A toothed belt in an exoskeleton's knee drive is tensioned by a roller on its back. The roller needs a support that can be shifted and then fixed.

- The roller is a 608 ball bearing, 8 × 22 × 7. Its middle must stand 33.5 mm above the carrier plate, level with the belt.
- The plate has a slot 4.5 mm wide that allows 10 mm of travel. An M4 screw comes through it from the far side.
- An M3 screw with a 12 mm washer holds the bearing's inner ring from above.
- The belt bends round the roller by up to 23°, at the tight end of the travel, and carries up to 100 N.
- The nearest neighbour comes within 9 mm of the post's axis.
- 200 a year, indoors.

The load is small: 2 × 100 × sin 11.5° = 40 N, at 33.5 mm above the plate. On an 11 mm post that is about 10 MPa of bending. The diameter is set by the foot, which must bridge the 4.5 mm slot, and it leaves 3.2 mm of bearing face on each side. It also stays within the 9 mm radius.

The post is turned from 7075. The shoulder stands 30 mm above the plate, which centres the bearing on the belt. The journal is 7.99 mm, a sliding fit, and ends 0.2 mm below the bearing's top, so the washer clamps the inner ring and not the post.

Both ends are tapped 8.5 mm deep, M4 in the foot and M3 in the top. With the M4 loose, the whole post slides along the slot.

The model, in OpenSCAD:

```openscad
// Knee idler post. z = 0 is the far face of the 6 mm carrier plate, so the foot stands at z = 6.

$fn = 96;

LEAD = 0.4;  // lead-in of seats and spigots
CARRIER_T = 6;
B608 = [8, 22, 7];
IDLER_POST = 11;
IDLER_Z = 36;
IDLER_TOP = IDLER_Z + B608[2] - 0.2;
eps = 0.01;

foot = CARRIER_T;

// The solid of a profile of [diameter, z] about z.
module turned(profile) {
    rotate_extrude()
        polygon([for (p = profile) [p[0] / 2, p[1]]]);
}

module idler_pin(foot) {
    turned([
        [0, foot],
        [IDLER_POST, foot],
        [IDLER_POST, IDLER_Z],
        [B608[0] - 0.01, IDLER_Z],
        [B608[0] - 0.01, IDLER_TOP - LEAD],
        [B608[0] - 2 * LEAD, IDLER_TOP],
        [0, IDLER_TOP]
    ]);
}

// A blind hole that goes up from z = 0.
module drill(d, depth) {
    translate([0, 0, -eps])
        cylinder(d = d, h = depth + eps);
}

module idler_threads(foot) {
    translate([0, 0, foot])
        drill(d = 4, depth = 10);
    translate([0, 0, IDLER_TOP])
        mirror([0, 0, 1])
            drill(d = 3, depth = 9.5);
}

difference() {
    idler_pin(foot);
    idler_threads(foot);
}
```
